Where a drone's arm meets its boom, sixteen wires turn from one carbon tube into the other. They need protection from the cut edges, and the boom needs a positive location while its adhesive sets. One part should do both jobs.

Datum: the boom's axis, with X running down the arm at right angles to it. Both tubes are 20 mm outside and 18 mm inside. The boom has a round-ended window of 16 mm along its length by 13 mm, facing the arm. The nylon T-joint round it has the same window, which runs through to X = 13. There the arm's socket has its floor, and the arm's end stands on it.

Twelve of the wires are 2 mm thick and four 1.2 mm. They are drawn through after this part is in. Loads are only those of handling and bonding. Make 20 a year.

The part is a short sleeve that fills both windows. Its outside is 15.8 × 12.8 mm, 0.1 mm clear all round, so once it is pushed through the T-joint into the boom it fixes the boom's station and its angle together.

A wall of 0.8 mm leaves an opening of 14.2 × 11.2 mm, about 132 mm². The wires take 42 mm², a third of it, so they can be drawn through one after another.

A flange 17.6 mm across and 1.2 mm thick rests on the socket's floor and stops the sleeve. It fits inside the arm's 18 mm bore. The other end is cut to a radius of 8.2 mm about the boom's axis, so it stands 0.8 mm proud of the carbon edge inside.

This saddle-shaped end suits sintered PA12, which needs no tool for 20 a year. Tumbling smooths it, and the flange's inner rim has a 0.5 mm chamfer for the wires.

The model, in FreeCAD:

```python
"""Boom liner. It goes through the T-joint into the boom's window: it clocks and stops the boom, and keeps the wires off the carbon's edge.."""

import FreeCAD as App
import Part
from FreeCAD import Vector

LEAD_IN = 0.5
PLAY = 0.2
TUBE_D = 20
TUBE_WALL = 1
EDGING = 0.8
BOOM_WINDOW, LINER_PLAY, LINER_FLANGE = (16, 13), 0.1, 1.2  # the harness passes from the main arm through a liner
ARM_START = 13


def rod(d, start, end):
    """A round boss or bore between two points."""
    run = Vector(*end) - Vector(*start)
    return Part.makeCylinder(d / 2, run.Length, Vector(*start), run)


def boom_window(x, inset=0.0):
    length, width = (size - 2 * inset for size in BOOM_WINDOW)
    r = width / 2
    c = length / 2 - r
    return Part.Face(Part.Wire([
        Part.LineSegment(Vector(x, -c, -r), Vector(x, c, -r)).toShape(),
        Part.Arc(Vector(x, c, -r), Vector(x, c + r, 0), Vector(x, c, r)).toShape(),
        Part.LineSegment(Vector(x, c, r), Vector(x, -c, r)).toShape(),
        Part.Arc(Vector(x, -c, r), Vector(x, -c - r, 0), Vector(x, -c, -r)).toShape(),
    ]))


bore = TUBE_D - 2 * TUBE_WALL
end = ARM_START + LINER_FLANGE
liner = boom_window(0, LINER_PLAY).extrude(Vector(ARM_START, 0, 0))
liner = liner.fuse(rod(bore - 2 * PLAY, (ARM_START, 0, 0), (end, 0, 0))).removeSplitter()
liner = liner.cut(boom_window(0, LINER_PLAY + EDGING).extrude(Vector(end, 0, 0))).removeSplitter()
mouth = [e for e in liner.Edges
         if e.BoundBox.XMin > end - 0.01 and e.BoundBox.YLength < BOOM_WINDOW[0]]
liner = liner.makeChamfer(LEAD_IN, mouth)
liner = liner.cut(rod(bore - 2 * EDGING, (0, -TUBE_D, 0), (0, TUBE_D, 0))).removeSplitter()

result = liner
Part.show(result)
```
